- Two parallel rods, 96 mm apart, guide the jaws of a gripper. This is one of them.
- Datum: the gripper's middle.
- Holders: two blocks bored 20.03 mm, each gripping the rod from 50 to 70 mm out with an M6 set screw.
- Jaws: lined plain bushes of 20.06 mm bore slide along each half of the rod. Each jaw covers 100 to 250 mm when closed and 140 to 290 mm when open.
- An end plate 10 mm thick with a 6.6 mm hole closes each end and keeps the jaws on.
- Load: 330 N on each half, 165 mm outside the holder, with the jaws closed.
- Dry bushes and workshop dust.
- 120 a year.

Dry bushes want a hard, smooth surface that doesn't rust, so I start from hardened, chromed 20 mm shafting. The diameter is ready to use, and only the ends are turned.

The length is 580 mm. That reaches 290 mm each way, just enough to carry the whole of an open jaw. The end plates then sit flush on the rod's ends and serve as the last stop.

At the holder's face the load makes 330 x 165 = 54 N m. A 20 mm round has a section modulus of 785 mm³, so the stress is 70 MPa, low for this steel.

Each end has an M6 thread, 14 mm deep, on the axis for the end plate's screw. A 1 mm chamfer leads the rod into the bushes without scraping their lining. There are no flats or grooves, so the rod can go in either way round.

CAD program (FreeCAD, mm):

```python
"""Guide rod, drawn standing on one end: z = 0 is that end, and the gripper's middle is at z = 290."""

import FreeCAD as App
import Part
from FreeCAD import Vector
from math import radians, tan

PITCH = {4: 0.7, 5: 0.8, 6: 1, 8: 1.25, 10: 1.5, 12: 1.75, 16: 2}
TAP_DRILL = {4: 3.3, 5: 4.2, 6: 5, 8: 6.8, 10: 8.5, 12: 10.2, 16: 14}
LEAD_IN = 1
GUIDE_D = 20
GUIDE_L = 580
FLIP = App.Placement(Vector(0, 0, 0), App.Rotation(Vector(1, 0, 0), 180))


def half_section(*points):
    """A face of (radius, z) corners, to revolve about z."""
    corners = [Vector(r, 0, z) for r, z in points]
    return Part.Face(Part.makePolygon(corners + corners[:1]))


def blind(shape, d, depth, places, thread=0, thread_depth=0):
    """Drilled holes that end in the drill's point, each going down its place's z axis."""
    mouth = [(thread / 2, 0), (thread / 2, -thread_depth), (d / 2, -thread_depth)] if thread else [(d / 2, 0)]
    profile = half_section((0, 0), *mouth, (d / 2, -depth), (0, -depth - d / 2 / tan(radians(59))))
    drill = profile.revolve(Vector(0, 0, 0), Vector(0, 0, 1), 360)
    for place in places:
        shape = shape.cut(drill.transformed(place.toMatrix()))
    return shape


def tapped(shape, size, depth, places):
    """Blind threads, drilled three pitches deeper."""
    return blind(shape, TAP_DRILL[size], depth + 3 * PITCH[size], places, size, depth)


# size, depth, places
GUIDE_THREADS = (6, 14, [App.Placement(Vector(0, 0, GUIDE_L), App.Rotation()), FLIP])

part = Part.makeCylinder(GUIDE_D / 2, GUIDE_L)
part = part.makeChamfer(LEAD_IN, [e for e in part.Edges if isinstance(e.Curve, Part.Circle)])
part = tapped(part, *GUIDE_THREADS)

result = part
Part.show(result)
```
